Design the pivot pin for the rear crank of a mower's deck lift. The crank swings through 41 degrees, slowly and seldom, in mud and spray.

The pin turns in two plain bushes of 16 mm bore in the frame rail. Their outer flange faces are 40 mm apart, and each bush is 17 mm long with its 1 mm flange. The crank is a 6.35 mm plate with a 10.3 mm hole. It sits against the inner end and must turn with the pin, with a little end play left in the bushes.

At the outer end the rubber track runs 16 mm from the bush's flange. If the deck jams, the crank loads the pin with about 1,900 N across its axis. We build 1,200 a year.

The crank must be clamped while the bushes stay free, which calls for a shoulder. The pin is 15.9 mm in diameter and 41 mm long to the shoulder, 1 mm more than the bushes' faces. A nut on the M10 end pulls the crank against the shoulder and can't squeeze the bushes.

The load acts about 13 mm from the middle of the nearer bush: 1,900 × 0.013 = 25 N m. On 395 mm³ that is 63 MPa, which is easy for C45.

The head is 24 mm across and only 5 mm thick, so it stays well clear of the track. A 2.7 mm hole in its rim takes a hook spanner, which holds it while the nut is tightened.

A 7.8 mm relief lets the thread run out before the shoulder. There the nut, drawn to 20 N m, pulls with some 10 kN, or 210 MPa. The pin is turned from bar and zinc-plated against the wet.

The part in CadQuery (millimetres):

```python
"""Crank pin."""

import math
import cadquery as cq

RAIL_W = 36
SLEEVE_L = RAIL_W + 2
BUSH = (16, 18, 24, 1)
LEVER_GAP = SLEEVE_L / 2 + BUSH[3] + 0.5
PIN_D, PIN_HEAD, PIN_THREAD, PIN_RELIEF = 15.9, (24, 5), 20, (7.8, 3)
SPANNER_HOLE = (2.7, 4)  # in the rim of a pin's head, for a hook spanner
CRANK_PIN_L = 2 * LEVER_GAP


def turned(profile):
    """A profile of (radius, z) corners, revolved about Z."""
    return cq.Workplane("XZ").polyline(profile).close().revolve(360, (0, 0), (0, 1))


def drill_point(d):
    return d / 2 / math.tan(math.radians(59))


def blind(start, d, depth):
    """A drilled hole along -X that ends in the drill's point."""
    return (
        cq.Workplane("XZ", origin=start)
        .polyline([(0, 0), (0, d / 2), (-depth, d / 2), (-depth - drill_point(d), 0)])
        .close()
        .revolve(360, (0, 0), (1, 0))
    )


def pin_shank(length):
    """The corners of a pin below its head, which bears on z = 0; the nut is drawn to 20 N m against the shoulder."""
    relief, end = PIN_RELIEF[0] / 2, -length - PIN_THREAD
    return [
        (PIN_D / 2, 0),
        (PIN_D / 2, -length),
        (relief, -length),
        (relief, -length - PIN_RELIEF[1]),
        (5, -length - PIN_RELIEF[1]),
        (5, end + 1),
        (4, end),
        (0, end),
    ]


length = CRANK_PIN_L

head, high = PIN_HEAD[0] / 2, PIN_HEAD[1]
pin = turned([(0, high), (head - 1, high), (head, high - 1), (head, 0), *pin_shank(length)])
pin = pin.cut(blind((head, 0, high / 2), *SPANNER_HOLE))

result = pin
```
